A mechanical hand's thumb swings on a servo shaft that enters its hub from above. The hub needs a second pivot below, so that the shaft does not carry the thumb's side load alone. 1,000 a year, indoors.

Take x and y from the swing axis, heights from the hub's lower face:
- The hub is 11 mm across and has a 4.03 mm bore, open for 6 mm from below.
- A flat metal frame, 4 mm thick, lies 15.5 mm from the axis toward −y. It has two 3.4 mm holes at x −6.5 and +1, 3.15 mm below the hub face, for M3 × 10 screws from its far side.
- A circuit board's edge stands at x −17.
- The part goes in after the thumb is in place.
- Side load on the pivot: up to 100 N.

The load lies in one plane, about 6 mm from the middle of the plate, so a flat plate standing on edge is enough: 6 mm 7075-T6, laser cut with 0.5 mm to spare under the foot, then milled square there, reamed and tapped in a jig. The laser's edge alone is not square enough to seat on, since the pin has only 0.03 mm of play in the hub.

The top is an eye of 4.5 mm radius round a 3.98 mm hole. A 4 × 12 mm dowel pin is pressed in there and stands out 6 mm, into the hub. The plate lies 0.15 mm below the hub, so the thumb turns freely.

The foot reaches from x −10 to +4.5, which keeps it 7 mm from the board. Its two M3 threads are 7 mm deep for 6 mm of screw and run along the middle of the plate, with 1.5 mm of metal on each side. A side load along x makes 100 × 15.5 = 1,550 N mm; over the 7.5 mm between the screws that is about 210 N on one of them. A load straight away from the frame tips the plate over its lower edge, 9 mm below the load and 3 mm below the screws: 100 × 9 / 3 = 300 N, of which the screw at x +1 bears 6.5 / 7.5, or 260 N. A slanting load can bring both on that screw, at worst √(210² + 260²) = about 330 N. Tightened to 1 N m, an M3 clamps with about 1 / (0.2 × 0.003) = 1,700 N, so the foot stays shut.

The part in FreeCAD (millimetres):

```python
"""Thumb bracket. Its pin is the thumb's second pivot, so that the servo's shaft does not carry the side load alone.

x and y are the hand's, with the swing axis at (25, 12); z runs up from the plate's lower face, 6.15 below the hub."""

import math
import FreeCAD as App
import Part
from FreeCAD import Vector

DOWEL_PRESS = 0.02
PITCH = {2: 0.4, 2.5: 0.45, 3: 0.5, 4: 0.7, 5: 0.8, 6: 1, 8: 1.25}


def polar(r, angle):
    return Vector(r * math.cos(math.radians(angle)), r * math.sin(math.radians(angle)), 0)


SWING_AXIS = (25, 12)
FRAME_FACE = -3.5
SERVO_SHAFT = (4, 13)
BRACKET, BRACKET_R, BRACKET_FOOT, BRACKET_SCREWS, BRACKET_THREAD = 6, 4.5, (15, 10), (18.5, 26), 7  # thickness; x of the foot's toe, its height


def drill_depth(m, depth):
    return depth + 3 * PITCH[m]


def tapped(m, depth, origin, way):
    """A blind thread from origin along way, and the end of its drilled hole."""
    thread = Part.makeCylinder(m / 2, depth, origin, way)
    core = Part.makeCylinder((m - PITCH[m]) / 2, drill_depth(m, depth) - depth, origin + way * depth, way)
    return thread.fuse(core)


def band(circles):
    """The outline of a band laid round circles (u, v, radius), which are listed counter-clockwise."""
    following = circles[1:] + circles[:1]
    lines = []
    for (u0, v0, r0), (u1, v1, r1) in zip(circles, following):
        lines.append(math.degrees(math.atan2(v1 - v0, u1 - u0) - math.acos((r0 - r1) / math.hypot(u1 - u0, v1 - v0))))
    edges = []
    for (u0, v0, r0), (u1, v1, r1), start, end in zip(circles, following, lines[-1:] + lines[:-1], lines):
        points = [Vector(u0, v0, 0) + polar(r0, start + share * ((end - start) % 360)) for share in (0, 0.5, 1)]
        edges.append(Part.Arc(*points).toShape())
        edges.append(Part.LineSegment(points[-1], Vector(u1, v1, 0) + polar(r1, end)).toShape())
    return Part.Face(Part.Wire(edges))


def bracket_outline():
    (x, y), (toe, tall) = SWING_AXIS, BRACKET_FOOT
    return band([(toe + 1, FRAME_FACE + 1, 1), (x + BRACKET_R - 1, FRAME_FACE + 1, 1), (x, y, BRACKET_R), (toe + 2, FRAME_FACE + tall - 1, 2)])


bracket = bracket_outline().extrude(Vector(0, 0, BRACKET))
bracket = bracket.cut(Part.makeCylinder((SERVO_SHAFT[0] - DOWEL_PRESS) / 2, BRACKET + 2, Vector(*SWING_AXIS, -1)))
for x in BRACKET_SCREWS:
    bracket = bracket.cut(tapped(3, BRACKET_THREAD, Vector(x, FRAME_FACE, BRACKET / 2), Vector(0, 1, 0)))

result = bracket
Part.show(result)
```
